The idle pulley at the infeed of a weighing conveyor turns at 147 rpm on a shaft that is fixed in it and runs in a ball bearing at each side. From the pulley's middle, its two end discs, with 30.1 mm bores, have their outer faces at 317.2 mm; plates with 30 mm holes stand from 337.6 to 349.6 mm; the bearings' 25 mm bores reach from 361.6 to 396.6 mm, with their balls at 375 mm; and closed caps leave room up to 404.6 mm. The belt pulls with 2 kN in all, a person stepping near the belt's edge adds 2 kN downward, any wobble disturbs the weighing, and 200 shafts a year are needed for dry, dusty halls.

Wobble matters most here, and welding the discs on will bend any shaft a little. So the bar is only roughed first. Its journals and the pulley's belt face are finished after welding, with the pulley turning on 60° centre holes in the shaft's ends, so that all run true to one axis, and the whole is then balanced.

The middle is 30 mm in diameter, to fit the discs. From 336 mm outward it tapers to journals of 24.97 mm, which slip into the bearings. The taper begins 1.6 mm before the plates, so their 30 mm holes clear it by at least 1.1 mm. The step also provides the metal that is turned off after welding. At 794 mm long, the shaft fills both bearings and ends 7.6 mm short of the caps.

With a step near one edge, that bearing carries about 1.8 kN down and 1 kN sideways, together 2.06 kN. At the journal's root this gives 2,060 × 36.5 / 1,530 = 49 MPa, which S355 carries easily, and it welds well. The bare steel is oiled.

CAD program (build123d, mm):

```python
"""Tail shaft."""

import math
from build123d import *

SHAFT_D = 25
SHAFT_END = 397
JOURNAL = SHAFT_D - 0.03
AXLE_D = 30
AXLE_END = 336
CENTRE_DEEP = 3.5  # 60 degree centre holes, on which the welded pulley is turned and balanced


def turned(points, mode=Mode.ADD):
    """A profile of (radius, height) revolved about z."""
    with BuildSketch(Plane.XZ) as profile:
        Polygon(*points, align=None)
    revolve(profile.sketch, Axis.Z, mode=mode)


def shaft_end(end, tip_d, *step):
    """From the shoulder over the journal, which slips into a 205 insert, to the centre hole."""
    return [(AXLE_D / 2, AXLE_END), (JOURNAL / 2, AXLE_END + (AXLE_D - JOURNAL) / 2), *step, (tip_d / 2, end - 1), (tip_d / 2 - 1, end),
            (CENTRE_DEEP * math.tan(math.radians(30)), end), (0, end - CENTRE_DEEP)]


PLAIN_END = shaft_end(SHAFT_END, JOURNAL)


def pulley_shaft(rear_end):
    turned([(r, -z) for r, z in PLAIN_END[::-1]] + rear_end)


with BuildPart() as shaft:
    pulley_shaft(PLAIN_END)

result = shaft.part
```
